- Outer skin on the left of a low indoor tow vehicle. It hides the wheel and battery openings, and a dealer takes it off for service.
- Coordinates: x from the vehicle's middle, z from the ground, depth from the side rail's outer face.
- The rail face is flat. It and a removable sill have M4 threads at x = ±282 and 0, z = 50, and at x = ±282, z = 227.
- The deck's top is at z = 262, and its edge lies 10.5 mm inboard of the rail face.
- End covers begin at x = ±310.
- The rail has a 66 × 28 mm opening centred at x = 0, z = 221, so that fingers can reach behind the skin.
- The lower edge must clear the ground by 25 mm.
- It meets shoes and trolleys, and is seen from close by.
- 200 a year.

A visible skin that is often removed wants few screws and a way to grip it. It is 1.5 mm DC01, laser cut, bent once and powder coated white; 200 a year does not pay for a press tool.

The single bend turns the top edge inward at deck height, 11.5 mm overall. It ends 0.5 mm from the deck and stiffens the long edge. The panel is 619 mm long, which leaves the same 0.5 mm at each end cover. Its lower edge is 30 mm above the ground.

Five 5 mm holes over M4 threads give the welded frame some room for error. A 56 × 18 mm slot at x = 0, z = 225 lies over the rail's opening, so fingers can pull the panel off once its screws are out.

The part in build123d (millimetres):

```python
"""Left panel."""

from build123d import *

SEAM_X = 310  # side panels and deck meet the covers here
DECK_Z = 262
SKIRT_Z = 30
DECK_HALF = 227.5
PANEL_T, PANEL_R = 1.5, 4.5
SEAM_GAP = 0.5
PANEL_SCREW_X, PANEL_SCREW_Z, PANEL_TOP_SCREW_Z, PANEL_HOLE = 282, 50, 227, 5
FINGER_SLOT, FINGER_Z = (56, 18), 225
INLET_X = 228
INLET_Z = 191
INLET_BODY = 48
INLET_HOLES = 64
CLEAR = {3: 3.4, 4: 4.5, 5: 5.5, 6: 6.6, 8: 9}  # ISO 273 medium
RAIL_Y = 238


def folded(points, t, r):
    """Section of a bent sheet: one face runs through the points, the metal lies to their left; r is the inner radius, or one for each bend."""
    line = [Vector(*p) for p in points]
    ways = [(b - a).normalized() for a, b in zip(line, line[1:])]
    lefts = [Vector(-w.Y, w.X) for w in (ways[0], *ways, ways[-1])]
    other = [p + (a + b) * (t / (1 + a.dot(b))) for p, a, b in zip(line, lefts, lefts[1:])]
    with BuildSketch(mode=Mode.PRIVATE) as section:
        with BuildLine():
            Polyline(*line, *other[::-1], close=True)
        make_face()
        for k, radius in enumerate(r if isinstance(r, list) else [r] * (len(line) - 2), 1):
            outer, inner = (line[k], other[k]) if ways[k - 1].cross(ways[k]).Z > 0 else (other[k], line[k])
            fillet(section.vertices().sort_by_distance(outer)[0], radius + t)
            fillet(section.vertices().sort_by_distance(inner)[0], radius)
    return section.sketch


def panel_spots(side):
    """x and z of a side panel's screws; the left panel has its finger slot in place of the top middle one."""
    return [(x, z) for z in (PANEL_SCREW_Z, PANEL_TOP_SCREW_Z) for x in (-PANEL_SCREW_X, 0, PANEL_SCREW_X) if side < 0 or (x, z) != (0, PANEL_TOP_SCREW_Z)]


side = 1

section = [(side * PANEL_T, SKIRT_Z), (side * PANEL_T, DECK_Z), (side * (DECK_HALF + SEAM_GAP - RAIL_Y), DECK_Z)][::side]
with BuildPart() as panel:
    extrude(Plane.YZ * folded(section, PANEL_T, PANEL_R), SEAM_X - SEAM_GAP, both=True)
    with BuildSketch(Plane.XZ):
        with Locations(*panel_spots(side)):
            Circle(PANEL_HOLE / 2)
        if side > 0:
            with Locations((0, FINGER_Z)):
                SlotOverall(*FINGER_SLOT)
        else:
            with Locations((INLET_X, INLET_Z)):
                RectangleRounded(INLET_BODY + 1, INLET_BODY + 1, 3)
                with GridLocations(INLET_HOLES, INLET_HOLES, 2, 2):
                    Circle(CLEAR[4] / 2)
    extrude(amount=PANEL_T, both=True, mode=Mode.SUBTRACT)

result = panel.part
```
